An electron accelerator's brazed copper cavities need closing at both ends. The same part does both.

Datum: the beam axis and the joint face with the last cavity.

- The cavity's bore is 76.1 mm. Its end wall must stand 3 mm inside the joint face.
- The neighbour is a 106 mm round cell at one end, a 120 mm square block at the other.
- Beam opening: 10 mm.
- Outside, a steel vacuum flange brings a spigot of 19.94 mm, 2.5 mm long.
- Two 8 mm water tubes pass through, opposite each other on a 93 mm circle. Their hose fittings begin 11 mm outside the joint face.
- High vacuum inside, air outside, 3 GHz currents on the inner wall. All joints are brazed.
- 200 a year.

The inner face is a cavity wall, so it has to be copper. Nearly everything is round about the beam, and the plate is turned from bar in two set-ups.

A 76.0 mm spigot enters the bore with 0.05 mm of braze gap all round. It is 3 mm long, which puts the end wall where the cavity's tuning needs it, and a 0.5 mm chamfer leads it in. The flange side has a 20 mm socket, 3 mm deep, so the flange centres itself for brazing.

The body is 106 mm across like the cells, and 10 mm thick, which keeps it clear of the hose fittings. The water holes are 8.1 mm, drilled in a jig. They leave 2.4 mm to the rim and 4.4 mm to the cavity's bore. Since they lie opposite each other, one part fits either end.

CAD program (build123d, mm):

```python
"""Guide end plate."""

import math
from functools import cache
from build123d import *

def sin(degrees):
    return math.sin(math.radians(degrees))


def cos(degrees):
    return math.cos(math.radians(degrees))


def polar(radius, degrees, about=(0, 0)):
    return (about[0] + radius * cos(degrees), about[1] + radius * sin(degrees))


def size(limits):
    return limits[1] - limits[0]


def middle(limits):
    return sum(limits) / 2


def bolt_circle(diameter, count, z, start=0):
    return [(*polar(diameter / 2, start + 360 * k / count), z) for k in range(count)]


def rod(d, zs, mode=Mode.ADD):
    """A cylinder along z of the present locations, between two limits."""
    with Locations((0, 0, middle(zs))):
        Cylinder(d / 2, abs(size(zs)), mode=mode)


def bore(d, zs):
    rod(d, zs, Mode.SUBTRACT)


def turned(profile):
    """Revolves a profile of (radius, z) points about z."""
    with BuildSketch(Plane.XZ) as section:
        Polygon(*profile, align=None)
    revolve(section.sketch, Axis.Z)


CELL_LENGTH = 50
CELL_D = 106
CAVITY_D = 76.1
IRIS_D = 10
SPIGOT = 3
COUPLING_D = 70
COUPLING_GAP = 3
WATER_WAYS = bolt_circle(93, 2, 0, 45)
END_PLATE_THICK = 10
CELL = [(IRIS_D / 2, -SPIGOT), (CAVITY_D / 2 - 0.55, -SPIGOT), (CAVITY_D / 2 - 0.05, 0.5 - SPIGOT), (CAVITY_D / 2 - 0.05, 0), (CELL_D / 2, 0), (CELL_D / 2, CELL_LENGTH),
        (CAVITY_D / 2, CELL_LENGTH), (CAVITY_D / 2, COUPLING_GAP), (COUPLING_D / 2, COUPLING_GAP), (COUPLING_D / 2, 0), (IRIS_D / 2, 0)]
PORT_SPIGOT = 20
END_PLATE = CELL[:5] + [(CELL_D / 2, END_PLATE_THICK), (PORT_SPIGOT / 2, END_PLATE_THICK), (PORT_SPIGOT / 2, END_PLATE_THICK - SPIGOT), (IRIS_D / 2, END_PLATE_THICK - SPIGOT)]
COOLING_TUBE = (8, 1)


def water_ways(zs):
    with Locations(*WATER_WAYS):
        bore(COOLING_TUBE[0] + 0.1, zs)


@cache
def make_guide_end_plate():
    with BuildPart() as plate:
        turned(END_PLATE)
        water_ways((0, END_PLATE_THICK))
    return plate.part


result = make_guide_end_plate()
```
